Fuel for a burner leaves a shut-off valve on the cabinet's floor and must reach a pair of hand valves on the front panel. This line joins the two.

- Datum: the tube's end in the hand valves' fitting. Seen from behind the panel, x points right, y towards the panel, z up.
- That fitting opens to the left, along -x.
- The shut-off valve's fitting seats the tube's other end at (-142, -76.5, -76) and opens to the right, along +x.
- Both are compression fittings for 8 mm tube, 16 mm deep. The tube must run straight for at least 25 mm from each end.
- The hand valves and this tube are fitted first. The shut-off valve then slides on to the tube from the left, and 20 mm back to free it.
- Natural gas at 2 kPa, up to 16.5 slm, with little loss.
- Cabinet air up to 40 °C. The joints must be leak-tight and able to be remade.
- 100 a year.

The two fittings face each other but are offset in depth and height. Following the cabinet's axes would take three bends. I join the offsets in one sloping leg, 107.8 mm between corners, and need only two right-angle bends, both in one plane.

The bends come 66 mm from one end and 76 mm from the other. With a 20 mm centre-line radius, 46 and 56 mm stay straight at the ends, well beyond the fittings. The sloping leg keeps 68 mm straight between the bends for the bender's grip.

Annealed 316L tube, 8 × 1 mm, bends at 2.5 diameters and takes ferrules well. Its 6 mm bore has 28.3 mm², so 16.5 slm, which is 18.6 l/min at 40 °C and 2 kPa, flows at 10.9 m/s and loses about 0.1 kPa. There is no joint between the ends, and so nothing else to leak.

CAD program (FreeCAD, mm):

```python
"""Supply tube."""

import FreeCAD as App
import Part
from FreeCAD import Vector
import math

DEPTH = 457
TUBE = 25
PLATE = 2
PAN_T = 2.5
SIDE_Y = DEPTH / 2
FLOOR_UNDER = PAN_T + TUBE
FLOOR_Z = FLOOR_UNDER + PLATE
FUEL_TUBE = 8
WALL = 1
BEND = {FUEL_TUBE: 20}
CORNER, LEG = 12, 12  # small elbows and tees: port face to tube axis, and corner to tube end
LARGE_CORNER = 16
CONNECTOR_SEAT = 9  # port face to tube end
VALVE_X = (181, 98)
VALVE_Z = 161
VALVE_FLAT = 15.5
VALVE_INLET = -22
SUPPLY_X = -332
TRAIN_Y, TRAIN_Z, SUPPLY_DROP_X = 130, FLOOR_Z + 28, 20
STRAINER_X, STRAINER_LONG, REGULATOR_LONG, TEE_LONG, NIPPLE = SUPPLY_X + LARGE_CORNER, 33, 60, 50, 8
REGULATOR_X = STRAINER_X + STRAINER_LONG + REGULATOR_LONG / 2
TEE_X = REGULATOR_X + (REGULATOR_LONG + TEE_LONG) / 2
BODY_LONG = 50
SEATS_X = [TEE_X + (TEE_LONG + BODY_LONG) / 2 + k * (BODY_LONG + NIPPLE) for k in range(2)]
HEADER_Y, HEADER_Z = SIDE_Y + VALVE_INLET, VALVE_Z - VALVE_FLAT - CORNER
TRAIN_END_X = SEATS_X[1] + BODY_LONG / 2

RUNS = {
    "Supply tube": (FUEL_TUBE, [(VALVE_X[1] - LEG, HEADER_Y, HEADER_Z), (SUPPLY_DROP_X, HEADER_Y, HEADER_Z), (SUPPLY_DROP_X, TRAIN_Y, TRAIN_Z), (TRAIN_END_X + CONNECTOR_SEAT, TRAIN_Y, TRAIN_Z)]),
}


def rounded_path(line, radius):
    """A wire through the points, with an arc at each inner corner."""
    edges = []
    start = line[0]
    for before, corner, after in zip(line, line[1:], line[2:]):
        u = (corner - before).normalize()
        v = (after - corner).normalize()
        half = u.getAngle(v) / 2
        setback = radius * math.tan(half)
        arc_start, arc_end = corner - u * setback, corner + v * setback
        middle = corner + (v - u).normalize() * (radius / math.cos(half) - radius)
        edges.append(Part.LineSegment(start, arc_start).toShape())
        edges.append(Part.Arc(arc_start, middle, arc_end).toShape())
        start = arc_end
    edges.append(Part.LineSegment(start, line[-1]).toShape())
    return Part.Wire(edges)


def bent_tube(d, corners, wall=WALL):
    """A tube through the corners, with its origin at the first."""
    line = [Vector(*p) - Vector(*corners[0]) for p in corners]
    path = rounded_path(line, BEND[d])
    outside, bore = [
        path.makePipeShell([Part.Wire([Part.makeCircle(r, line[0], line[1] - line[0])])], True, False)
        for r in (d / 2, d / 2 - wall)
    ]
    return outside.cut(bore)


result = bent_tube(*RUNS["Supply tube"])
Part.show(result)
```
